This propeller lifts a 62 g toy quadcopter and turns anticlockwise seen from above; two are fitted to each aircraft, 200,000 a year. It is pressed on a plain 1.0 mm motor shaft that stands 5 mm out of the motor's face. Above that face, the motor's nose rises 0.5 mm, and a rim of about 5 mm radius rises 1.05 mm. A guard ring with a bore of 28.6 mm radius surrounds the blades from 1.5 to 5.6 mm above the face, and gives about 2 mm in ordinary knocks. The motor offers 1.38 mN m at 24,500 rpm, and 0.28 N of thrust is wanted there. Children change propellers themselves, and the arms for this hand carry two small marks underneath.

Inside a 28.6 mm ring that gives 2 mm, the blades can reach 26.5 mm. Three blades with a pitch near 24 mm over their outer half load the motor to its 1.38 mN m at 24,500 rpm.

I mould it in polypropylene, which bends when a blade is struck. The blades are 0.8 mm thick in the middle and thin to 0.3 mm at the edges. A blade weighs about 0.12 g at 14.5 mm mean radius, so it pulls with 0.00012 × 0.0145 × 2566² = 11 N, about 5 MPa on the 2.3 mm² at the hub.

The hub is 3.6 mm across and 3.9 mm high. Its 0.93 mm bore grips the shaft over 2.8 mm between two lead-ins, with enough interference to stay tight when mouldings vary. Two pips under each blade match the marks on the arm.

The part in FreeCAD (millimetres):

```python
"""Anticlockwise propeller. Z = 0 is the hub's underside, which sits about 1.2 mm above the motor's face."""

import math
import FreeCAD as App
import Part
from FreeCAD import Vector

PIN_DRAFT = 0.7
HUB_D, HUB_H, HUB_BORE, HUB_LEAD_IN = 3.6, 3.9, 0.93, 0.7  # the bore is tighter on the shaft than the moulding scatters
BLADES, BLADE_Z, BLADE_CAMBER, BLADE_SECTIONS = 3, 1.8, 0.05, 20
AEROFOIL = [(-1, 0, 0.15), (-1, 0, 0.55), (0, 2.7, 0.27), (1, 0, 0.55), (1, 0, 0.15)]  # 0.8 thick, the least that the mould fills in PP
BLADE = [(1, 2.2, 1.3), (4, 4.2, 2.1), (8, 6.9, 2.7), (12, 8.4, 2.5), (16, 8.5, 2), (21, 7.5, 1.4), (25.4, 6.2, 0.9), (26.4, 5, 0.7)]  # a pitch of 24, which loads the motor to its current limit
PIPS = {-1: 1, 1: 2}  # by hand: each blade has as many pips underneath as the arm on which it belongs
PIP_D = 0.9
PIP_H = 0.25
PIP_PITCH = 2
BLADE_PIP = 8


def slope(angle):
    return math.tan(math.radians(angle))


def faired(rows, count):
    """Rows at even steps of x, on curves that pass through the given ones and never overshoot them."""
    rates = [[(v - u) / (b[0] - a[0]) for u, v in zip(a, b)] for a, b in zip(rows, rows[1:])]
    bends = [rates[0], *([2 * p * q / (p + q) if p * q > 0 else 0 for p, q in zip(a, b)] for a, b in zip(rates, rates[1:])), rates[-1]]
    out = []
    for i in range(count):
        x = rows[0][0] + (rows[-1][0] - rows[0][0]) * i / (count - 1)
        k = max(n for n in range(len(rows) - 1) if rows[n][0] <= x)
        h = rows[k + 1][0] - rows[k][0]
        t = (x - rows[k][0]) / h
        weights = ((1 + 2 * t) * (1 - t) ** 2, t * (1 - t) ** 2 * h, t * t * (3 - 2 * t), t * t * (t - 1) * h)
        out.append([sum(w * v for w, v in zip(weights, column)) for column in zip(rows[k], bends[k], rows[k + 1], bends[k + 1])])
    return out


def across(x, *curves):
    """A closed section across X, from Bezier curves given as (y, z) points; gaps between them are straight."""
    edges = []
    for curve, following in zip(curves, (*curves[1:], curves[0])):
        if len(curve) > 1:
            bezier = Part.BezierCurve()
            bezier.setPoles([Vector(x, y, z) for y, z in curve])
            edges.append(bezier.toShape())
        if curve[-1] != following[0]:
            edges.append(Part.makeLine(Vector(x, *curve[-1]), Vector(x, *following[0])))
    return Part.Wire(edges)


def post(d, root, tip, angle=PIN_DRAFT):
    """A boss, peg or cored hole with draft, from the height of its root to that of its tip, where it is d across."""
    length = abs(tip - root)
    return Part.makeCone(d / 2 + length * slope(angle), d / 2, length, Vector(0, 0, root), Vector(0, 0, tip - root))


pips = PIPS[1]

sections = []
for r, chord, rise in faired(BLADE, BLADE_SECTIONS):
    camber, slant = BLADE_CAMBER * chord, math.hypot(1, rise / chord)
    top, under = ([(u * chord / 2, BLADE_Z + u * rise / 2 + share * camber + s * half * slant) for u, share, half in AEROFOIL] for s in (1, -1))
    sections.append(across(r, top, under[::-1]))
blade = Part.makeLoft(sections, True, False, False, 8)
for x in (BLADE_PIP + k * PIP_PITCH for k in range(pips)):
    chord_line = Part.makeLine(Vector(x, 0, -10), Vector(x, 0, 10)).common(blade)
    point = min((v.Point for v in chord_line.Vertexes), key=lambda p: p.z)
    face = min(blade.Faces, key=lambda f: f.distToShape(Part.Vertex(point))[0])
    normal = face.normalAt(*face.Surface.parameter(point))
    place = App.Placement(point, App.Rotation(Vector(0, 0, 1), normal))
    blade = blade.fuse(post(PIP_D - 0.3, -PIP_H / 2, PIP_H * 0.8, 35).transformed(place.toMatrix()))

rotor = post(HUB_D, 0, HUB_H)
rotor = rotor.makeFillet(0.6, [e for e in rotor.Edges if e.BoundBox.ZMin > HUB_H - 0.01])
rotor = rotor.fuse([blade.rotated(Vector(0, 0, 0), Vector(0, 0, 1), 360 * i / BLADES) for i in range(BLADES)])
rotor = rotor.cut(Part.makeCylinder(HUB_BORE / 2, HUB_H))  # push fit on the 1 mm shaft, until the shaft is flush
rotor = rotor.cut(Part.makeCone(HUB_BORE / 2 + 0.3, HUB_BORE / 2, HUB_LEAD_IN))
rotor = rotor.cut(Part.makeCone(HUB_BORE / 2 - 0.1, HUB_BORE / 2 + 0.4, 0.5, Vector(0, 0, HUB_H - 0.5)))

result = rotor
Part.show(result)
```
